- Smooth roller that turns a toothed belt down toward its pulley. The belt's back runs on it.
- Belt: 25 mm wide, its back level 25 mm above the roller's axis. Up to 2 m/s, in both directions, all day.
- The belt presses on the roller with up to 550 N.
- Two 6900 ball bearings, 10 x 22 x 6, one flush with each end. Their outer rings turn with the roller. Their inner rings stand still on an axle.
- The chamber round it is 31 mm wide, and spacers beside the bearings need at least 1.4 mm on each side.
- 600 a year, two in each machine.

The belt's height fixes the diameter at 50 mm. At 2 m/s it turns at 2,000 / (π × 50) = 12.7 turns a second, and it reverses with every stroke. Aluminium keeps it light to reverse, and 550 N is little for a thick ring.

It is 28 mm wide, which leaves 1.5 mm on each side of the chamber. After 0.5 mm chamfers, 27 mm of rim carries the 25 mm belt.

Each end has a bearing seat 21.99 mm in diameter and 6 mm deep, a light press fit because the outer ring turns under load. The bore between them is 19.5 mm, so each ring rests on a shoulder 1.2 mm high. The rim and first seat are turned in one chucking. The second seat is turned with the rim held in a collet, so both run true to the surface that the belt touches.

The part in OpenSCAD (millimetres):

```openscad
// Idler.

$fn = 96;

LEAD_IN = 0.5;
IDLER_D = 50;
IDLER_W = 28;
IDLER_BORE = 19.5;
BEARING_OD = 22;
BEARING_W = 6;
SEAT_D = BEARING_OD - 0.01;
eps = 0.01;

// A hole down from the origin, with a chamfer at its mouth.
module drill(d, depth, lead_in) {
    rotate_extrude()
        polygon([
            [0, -depth],
            [d / 2, -depth],
            [d / 2, -lead_in],
            [d / 2 + lead_in + eps, eps],
            [0, eps]
        ]);
}

// A cylinder centred on the origin, with both rims chamfered.
module chamfered_cylinder(d, h, c) {
    hull() {
        cylinder(d = d, h = h - 2 * c, center = true);
        cylinder(d = d - 2 * c, h = h, center = true);
    }
}

difference() {
    chamfered_cylinder(IDLER_D, IDLER_W, LEAD_IN);
    cylinder(d = IDLER_BORE, h = IDLER_W + 2 * eps, center = true);
    for (side = [0, 1])
        mirror([0, 0, side])
            translate([0, 0, IDLER_W / 2])
                drill(SEAT_D, BEARING_W, LEAD_IN);
}
```
